We need the lid of a prosthetic ankle's gear case, on the side that passes the sound leg. Millimetres from the ankle axis: X rearward, Y up, Z inward; housing face Z8.

- Wheels and their chains turn within radius 34 at (0,0), up to Z28.6; 45 at (3.8,70.7), up to Z11, and 13 above that; 41 at (18.3,130.2), up to Z28.5; 7 at (−12,186.1), up to Z29.1; and 8 at (−20,171.6), up to Z28. The ankle's wheel is hollow above Z22.9, 49 mm wide. From wheel to wheel the ankle's chain, up to Z28.6, and the belt, up to Z28, run straight. The motor's cup, 36 mm wide, stands round (−12,186.1) up to Z11.5.
- Ankle bearing 32×7 from Z23, loaded with 2.6 kN; it comes off with the lid.
- Motor bearing 10×4 from Z30, at (−12,186.1); it stays on its shaft.
- Tensioner barrels, whose inner flanges, 31 and 23 mm, are drawn against the roof at Z30 by caps outside: 28 mm, ending at Z37, at (3.8,70.7); 20 mm, ending at Z33.5, at (18.3,130.2).
- M3 screws: (−28.5,32), (34.5,31), (52,93), (56.5,159), (−36.5,206), (−25.5,158.5), (−31,108). Dowels, 3 mm: (54,99), (18.5,183).
- Coupling pins, 5 mm, reach Z31 at (−37.5,220), (51,171.5), (32,177); their 11 mm links leave at 27°, 27°, 90°, up to Z27.

The belt must be visible for inspection. Five a year.

The lid is a bearing carrier as much as a cover, so it is 7075-T6, milled from plate: first the inside with every seat, then the outside.

Walls and roof are 2 mm, thinning to 1.6 mm behind the rounded edge, 1.5 mm over the ankle bearing, 1.2 mm beside the link's slot at (51,171.5), 1.1 mm over the motor's bearing and 0.8 mm over the pin at (32,177). At (32,177) a wall is missing: the link's slot cuts 2.4 mm into the gear room and leaves an opening 10 mm wide. The link's eye stands in it, 3.6 mm clear of the belt with new chains, and 1.5 mm at the end of the tensioner's travel. The outer edge is rounded by 8 mm, because this side passes the other leg. Bosses give the tensioners and the motor's bearing their depth. The tensioners' bosses end 0.2 mm above the barrels, so that the caps pull the barrels tight before they touch them.

The ankle bearing is pressed in by 0.01 mm and leaves with the lid. The motor's small bearing slides, with 0.02 mm of room.

Two dowels alone locate the lid, one in a round hole and one in a slot. The holes over the coupling pins are 5.08 mm: they prop the pins under load without fighting the dowels. Slots let the links in from the side, and an 8 mm hole in the wall shows the belt.

The part in CadQuery (millimetres):

```python
"""Ankle cover."""

import math
import cadquery as cq


def polar(radius, angle, about=(0, 0)):
    return about[0] + radius * math.cos(math.radians(angle)), about[1] + radius * math.sin(math.radians(angle))


def waist(a, b, radius):
    """The hollow arc that blends lobe a into lobe b; a lobe is (x, y, radius)."""
    ra, rb, span = a[2] + radius, b[2] + radius, math.dist(a[:2], b[:2])
    turn = math.atan2(b[1] - a[1], b[0] - a[0]) - math.acos((ra ** 2 + span ** 2 - rb ** 2) / (2 * ra * span))
    return *polar(ra, math.degrees(turn), a), -radius


def tangents(lobes):
    """The ways at which a band, laid anticlockwise round the lobes, leaves each of them; a negative radius is a hollow."""
    return [math.degrees(math.atan2(b[1] - a[1], b[0] - a[0]) - math.acos(round((a[2] - b[2]) / math.dist(a[:2], b[:2]), 12))) for a, b in zip(lobes, lobes[1:] + lobes[:1])]


def chain_span(small, large, pitches):
    """The distance between the shafts of two sprockets at which a new chain is taut."""
    r1, r2 = [CHAIN_PITCH / 2 / math.sin(math.pi / n) for n in (small, large)]
    span = 2 * r2
    for _ in range(30):
        lean = math.asin((r2 - r1) / span)
        run = (pitches - (small + large) / 2 - (large - small) * lean / math.pi) / 2
        span = math.hypot(run * CHAIN_PITCH, r2 - r1)
    return span


CHAIN_PITCH = 6.35
BELT_SPAN = 65
MIDDLE_SPAN = chain_span(8, 40, 46)
LAST_SPAN = chain_span(8, 30, 42)
ECCENTRIC, ECCENTRIC_START = 1.5, 20  # new chains are taut this many degrees from the tensioners' slack end, which leaves 2.9 mm of take-up

# The joint's shafts. WAYS: the directions from the output to the second shaft, on to the first, and on to the motor.
WAYS = (86.5, 76.5, 118)
OUTPUT = (0, 0)
SECOND = polar(LAST_SPAN, WAYS[0], OUTPUT)
FIRST = polar(MIDDLE_SPAN, WAYS[1], SECOND)
MOTOR = polar(BELT_SPAN, WAYS[2], FIRST)
SECOND_SEAT = polar(ECCENTRIC, WAYS[0] + ECCENTRIC_START, SECOND)
FIRST_SEAT = polar(ECCENTRIC, WAYS[1] + ECCENTRIC_START, FIRST)

MOTOR_BEARING = (5, 10, 4)
COVER_BEARING = (20, 32, 7)  # 6804
COVER_Z = 23
COVER_LIP = 29  # the shoulder touches the outer ring only
SEAT_TIGHT = 0.01
BOND = 0.02  # room round the motor's bearing, which slides
END_FLOAT = 0.2  # behind an outer ring that slides; the motor's bearing has twice this
LEAD_IN = 0.3
LINK_LENGTH = 16
LINK_ANGLE = 27
LINK_TOP = 27
EAR = 6.5
LINK_FEET = [(-37.5, 220), (51, 171.5)]
LINK_HEADS = [polar(LINK_LENGTH, LINK_ANGLE, p) for p in LINK_FEET]
LINK_EYE = 5.08
PIN_FOOT, PIN_END, LINK_PIN_LENGTH, DRIFT_HOLE = 1, 0.4, 30, 3.8  # a pin's chamfered end reaches past the reamed depth
FLEXURE_FOOT = (32, 177)
FLEXURE_LENGTH = 24
FLEXURE_HEAD = polar(FLEXURE_LENGTH, 90, FLEXURE_FOOT)
SPLIT, ROOF, CASE = 8, 30, 32
COVER_EDGE = 8
ROOM_EDGE = 5
BOSS_EDGE = 1.5
WALL = 2
ANKLE_LOBE, SECOND_LOBE, FIRST_LOBE = 38, 48, 46
RIM_SEAT, RIM_SPOT, RIM_BOSS = 28.5, 6, 3
MOTOR_BOSS, MOTOR_BOSS_TOP, MOTOR_BOSS_FOOT = 36, 35.5, 1.5
MOTOR_SEAT_TOP = ROOF + MOTOR_BEARING[2] + 2 * END_FLOAT
SIGHT_HOLE, SIGHT_Z, SIGHT_DEPTH, CENTRE_HOLE = 8, 19.5, 14, 4
DOWEL_EYE = 3.02
DOWEL_TOP = 13.5
DOWEL_SLOT = 1  # a cover's second dowel hole is so much longer, toward the first
SCREW_CLEARANCE = 3.4


def inner(lobe):
    return *lobe[:2], lobe[2] - WALL


SCREWS = [(-28.5, 32), (34.5, 31), (52, 93), (56.5, 159), (-36.5, 206), (-25.5, 158.5), (-31, 108)]
DOWELS = [(54, 99), (18.5, 183)]
BOSS, BOSS_TOP, BOSS_FOOT = 17, 37, 3
SIGHT_AT, SIGHT_WAY = (-32, 150), 190
_joint, _second, _first, _motor = (*OUTPUT, ANKLE_LOBE), (*SECOND_SEAT, SECOND_LOBE), (*FIRST_SEAT, FIRST_LOBE), (*MOTOR, 24)
_ear, _shin = (*LINK_FEET[0], EAR), (-12, 190, 30)
_lobes = [_shin, waist(_shin, _second, 160), _second, waist(_second, _joint, 34), _joint, waist(_joint, _second, 50), _second, _first]
OUTLINE = [*_lobes, (52, 162, 9), (*LINK_FEET[1], EAR), (38, 194, -12), _motor, (-22, 219, -8), _ear]
SKIN = [*_lobes, (60, 215, 10), (-40, 240, 12)]  # the rounded edge runs out toward the ears
ROOM = [inner(_second), (*SCREWS[0], -RIM_BOSS), inner(_joint), (*SCREWS[1], -RIM_BOSS), inner(_second), (59, 94.5, -10),
        inner(_first), (20, 186, -7), inner(_motor), (-28, 184, 10.5), (-28, 172, 7.5), (*SCREWS[5], -RIM_BOSS), (-25, 147, 6.5), (-25, 120, 6.5), (*SCREWS[6], -RIM_BOSS)]

SMALL_BORE, SMALL_BOSS, SMALL_FOOT = 20, 23, 1.5
LARGE_BORE, LARGE_BOSS, LARGE_FOOT = 28, 32, 4
CLAMP_GAP = 0.2
CARRIER_INSIDE = 24.5
FIRST_CARRIER = (ROOF - CARRIER_INSIDE, 9)  # flange, length
NEEDLE_CARRIER = (1, 8)


def inner_boss(carrier):
    """Z of the top of a carrier's boss on the cover."""
    flange, length = carrier
    return ROOF - flange + length + CLAMP_GAP


# Place, diameter, top and foot radius of each boss on the cover; the first two have rounded edges.
BOSSES = [
    (OUTPUT, BOSS, BOSS_TOP, BOSS_FOOT),
    (MOTOR, MOTOR_BOSS, MOTOR_BOSS_TOP, MOTOR_BOSS_FOOT),
    (FIRST_SEAT, SMALL_BOSS, inner_boss(FIRST_CARRIER), SMALL_FOOT),
    (SECOND_SEAT, LARGE_BOSS, inner_boss(NEEDLE_CARRIER), LARGE_FOOT),
]


def slab(lobes, z0, z1):
    """Extrudes the face inside a band, laid anticlockwise round the lobes, from one height to another."""
    ways = tangents(lobes)
    path = cq.Workplane("XY", origin=(0, 0, z0)).moveTo(*polar(lobes[0][2], ways[-1], lobes[0]))
    for k, (lobe, following) in enumerate(zip(lobes, lobes[1:] + lobes[:1])):
        turn = (ways[k] - ways[k - 1]) % 360 - 360 * (lobe[2] < 0)
        end, start = [polar(c[2], ways[k], c) for c in (lobe, following)]
        path = path.threePointArc(polar(lobe[2], ways[k - 1] + turn / 2, lobe), end)
        if math.dist(end, start) > 0.001:
            path = path.lineTo(*start)
    return path.close().extrude(z1 - z0)


def rounds(points, diameter, z0, z1):
    return cq.Workplane("XY", origin=(0, 0, z0)).pushPoints(points).circle(diameter / 2).extrude(z1 - z0)


def seat(at, diameter, mouth, bottom):
    """A bore with a lead-in at its mouth."""
    r = diameter / 2
    return (
        cq.Workplane("XZ", origin=(*at, 0))
        .polyline([(0, mouth), (r + LEAD_IN, mouth), (r, mouth + LEAD_IN), (r, bottom), (0, bottom)])
        .close()
        .revolve(360, (0, 0, 0), (0, 1, 0))
    )


def blind_reamed(part, points, diameter, mouth, bottom):
    return part.cut(rounds(points, diameter, mouth, bottom)).cut(rounds(points, diameter - 0.2, mouth, bottom + 0.6))


def circles(part, z, diameter):
    return part.edges().filter(
        lambda e: e.geomType() == "CIRCLE" and abs(e.radius() - diameter / 2) < 0.001 and abs(e.Center().z - z) < 0.001
    )


room = (
    slab(ROOM, SPLIT - 1, ROOF)
    .faces(">Z").edges().fillet(ROOM_EDGE)
    .cut(rounds([OUTPUT], COVER_BEARING[1] + 6, COVER_Z + 1, ROOF))
)

part = (
    slab(SKIN, SPLIT, CASE)
    .faces(">Z").edges().fillet(COVER_EDGE)
    .intersect(slab(OUTLINE, SPLIT, CASE))
)
for at, diameter, top, foot in BOSSES:
    part = part.union(rounds([at], diameter, CASE, top))
    part = circles(part, CASE, diameter).fillet(foot)
for _, diameter, top, _ in BOSSES[:2]:
    part = circles(part, top, diameter).fillet(BOSS_EDGE)

part = (
    part.cut(room)
    .cut(seat(MOTOR, MOTOR_BEARING[1] + BOND, ROOF, MOTOR_SEAT_TOP))
    .cut(seat(OUTPUT, COVER_BEARING[1] - SEAT_TIGHT, COVER_Z + 1, ROOF))  # this bearing stays in the cover, and slides off its journal
    .cut(rounds([OUTPUT], COVER_LIP, ROOF, ROOF + 0.5))
    .cut(rounds([OUTPUT], CENTRE_HOLE, ROOF, BOSS_TOP))
    .cut(seat(FIRST_SEAT, SMALL_BORE, ROOF, inner_boss(FIRST_CARRIER)))
    .cut(seat(SECOND_SEAT, LARGE_BORE, ROOF, inner_boss(NEEDLE_CARRIER)))
)

for pin, way in [(LINK_HEADS[0], LINK_ANGLE + 180), (LINK_FEET[1], LINK_ANGLE)]:  # each link slides in from its side
    part = part.cut(slab([(*pin, EAR + 1), (*polar(2 * LINK_LENGTH, way, pin), EAR + 3)], SPLIT, LINK_TOP))
part = part.cut(slab([(*FLEXURE_FOOT, EAR), (*FLEXURE_HEAD, EAR)], SPLIT, LINK_TOP))
part = blind_reamed(part, [*LINK_FEET, FLEXURE_FOOT], LINK_EYE, LINK_TOP, PIN_FOOT + LINK_PIN_LENGTH - PIN_END)
part = part.cut(rounds(LINK_FEET, DRIFT_HOLE, LINK_TOP, CASE))

part = blind_reamed(part, DOWELS[:1], DOWEL_EYE, SPLIT, DOWEL_TOP)
slot_way = math.degrees(math.atan2(DOWELS[0][1] - DOWELS[1][1], DOWELS[0][0] - DOWELS[1][0]))
dowel_slot = [(*polar(side * DOWEL_SLOT / 2, slot_way, DOWELS[1]), DOWEL_EYE / 2) for side in (1, -1)]
part = part.cut(slab(dowel_slot, SPLIT, DOWEL_TOP))

part = part.cut(rounds(SCREWS, SCREW_CLEARANCE, SPLIT, CASE)).cut(rounds(SCREWS, RIM_SPOT, RIM_SEAT, CASE))

# the belt is inspected through it
sight = (
    cq.Workplane(cq.Plane(origin=(*SIGHT_AT, SIGHT_Z), xDir=(0, 0, -1), normal=(*polar(1, SIGHT_WAY), 0)))
    .workplane(offset=-SIGHT_DEPTH)
    .circle(SIGHT_HOLE / 2)
    .extrude(SIGHT_DEPTH + 5)
)

result = part.cut(sight)
```
